Children of 4 to 8 press and turn this knob to work the grab of a toy vehicle. It is fixed for good on an upright tube, 15 mm outside and 11.4 mm inside, whose end is the datum and has a slot 2.2 mm wide and 2.5 mm deep across it. The tube moves down 13 mm, so nothing outside it may hang lower than 6 mm below its end, or it would hit the cockpit. Turning takes up to 65 N mm, pressing up to 7 N, and a pull of 70 N must not take the knob off. We need 100,000 a year for indoor play.

Small fingers need something to push against. Six lobes, 24.5 mm across with scallops between them, let a child turn 65 N mm with about 65 / 12.25 = 5.3 N at the rim. A low dome on top takes the press.

The knob is moulded in ABS and parted round its widest line. It grips the tube on both sides: a 15.3 mm socket, 5 mm deep, outside, and an 11.2 mm spigot, 6 mm long, inside. Together they give more than 400 mm² for glue, so a 70 N pull loads the bond with less than 0.2 MPa. The glue carries the torque too, at under 0.03 MPa. A 2 mm key in the tube's slot has 0.1 mm of play on each side, so it takes over only if the bond gives.

The collar round the socket ends 5 mm below the tube's end, 1 mm inside the limit. The spigot is hollow and each lobe has a blind hole from below, which thins the thick places but does not rule out sinking. Beside the holes the lobes are still about 3.4 mm thick, nearly twice the roof over the tube, so the first mouldings must be looked at there.

The model, in build123d:

```python
"""Knob. Heights count from the underside of the lobes, so the tube's end lies at 3.5 (roof); KNOB_Z and STEM_TOP are heights in the vehicle."""

import math
from build123d import *

WALL = 1.8
DRAFT = 1.0
CORE_DRAFT = 0.5
PLAY = 0.1
RUN = 0.3  # what the socket is wider than the tube, as room for glue
LEAD_IN = 0.3
CORNER_R = 0.6
KNOB_Z = 39
KNOB_D = 24.5
KNOB_H = 5
KNOB_LOBES = 6
LOBE_R = 4.5
SCALLOP_R = 4
KNOB_TOP_R = 2.5
KNOB_FOOT_R = 1.5
KNOB_COLLAR_D, KNOB_COLLAR_H, KNOB_DOME_D, KNOB_DOME_H = 17.5, 1.5, 16, 1
LOBE_AT = KNOB_D / 2 - LOBE_R
LOBE_CORE_D, LOBE_CORE_AT = 1.6, 9.8
STEM_D = 15
STEM_BORE, STEM_TOP = STEM_D - 2 * WALL, KNOB_Z + KNOB_H - 1.5
KEY_W = 2
KEY_H = 2.5


def slope(degrees):
    return math.tan(math.radians(degrees))


def peg(d, z0, z1, draft=CORE_DRAFT):
    """A round pin that is d across at z0 and narrows toward z1; a negative draft widens it."""
    axis = Plane((0, 0, z0), z_dir=(0, 0, z1 - z0))
    if not draft:
        return Solid.make_cylinder(d / 2, abs(z1 - z0), axis)
    return Solid.make_cone(d / 2, d / 2 - abs(z1 - z0) * slope(draft), abs(z1 - z0), axis)


def coring(d, z0, z1, draft=DRAFT):
    """A blind hollow from its mouth at z0 to its floor at z1, with a rounded corner."""
    hollow = peg(d, z0, z1, draft)
    return hollow.fillet(CORNER_R, hollow.edges().filter_by_position(Axis.Z, *about(z1, PLAY)))


def block(x, y, z, draft=CORE_DRAFT):
    """A block over the spans x and y at z[0] that narrows toward z[1]; a negative draft widens it."""
    long, wide, high, up = x[1] - x[0], y[1] - y[0], abs(z[1] - z[0]), z[1] > z[0]
    lean = high * slope(draft)
    base = Plane((x[0], y[up], z[0]), x_dir=(1, 0, 0), z_dir=(0, -1 if up else 1, 0))
    return Solid.make_wedge(long, high, wide, lean, lean, long - lean, wide - lean, base)


def about(middle, width):
    return middle - width / 2, middle + width / 2


roof = STEM_TOP - KNOB_Z
with BuildPart() as knob:
    with BuildSketch() as outline:
        with PolarLocations(LOBE_AT, KNOB_LOBES):
            Circle(LOBE_R)
        Circle(LOBE_AT)
        fillet(outline.vertices().group_by(SortBy.DISTANCE)[0], SCALLOP_R)
    extrude(amount=KNOB_H)
    fillet(knob.edges().group_by(Axis.Z)[-1], KNOB_TOP_R)
    fillet(knob.edges().group_by(Axis.Z)[0], KNOB_FOOT_R)
    add(peg(KNOB_COLLAR_D, 0, -KNOB_COLLAR_H, DRAFT))
    with BuildSketch(Plane.XZ):
        with BuildLine():
            crown = Polyline((0, KNOB_H + KNOB_DOME_H), (0, KNOB_H), (KNOB_DOME_D / 2, KNOB_H))
            TangentArc(crown @ 0, crown @ 1, tangent=(1, 0))
        make_face()
    revolve()
    # Coring, spigot and key
    add(peg(STEM_D + RUN, -KNOB_COLLAR_H, roof), mode=Mode.SUBTRACT)
    with PolarLocations(LOBE_CORE_AT, KNOB_LOBES):
        add(peg(LOBE_CORE_D, 0, roof - 1, DRAFT), mode=Mode.SUBTRACT)
    add(peg(STEM_BORE - 2 * PLAY, roof, -KNOB_COLLAR_H - 1))
    chamfer(knob.edges().sort_by(Axis.Z)[0], LEAD_IN)
    add(block(about(0, KEY_W), about(0, STEM_D + 2), (roof, roof - KEY_H + 2 * PLAY)))
    add(coring(STEM_BORE - 3, -KNOB_COLLAR_H - 1, roof + 0.5), mode=Mode.SUBTRACT)

result = knob.part
```
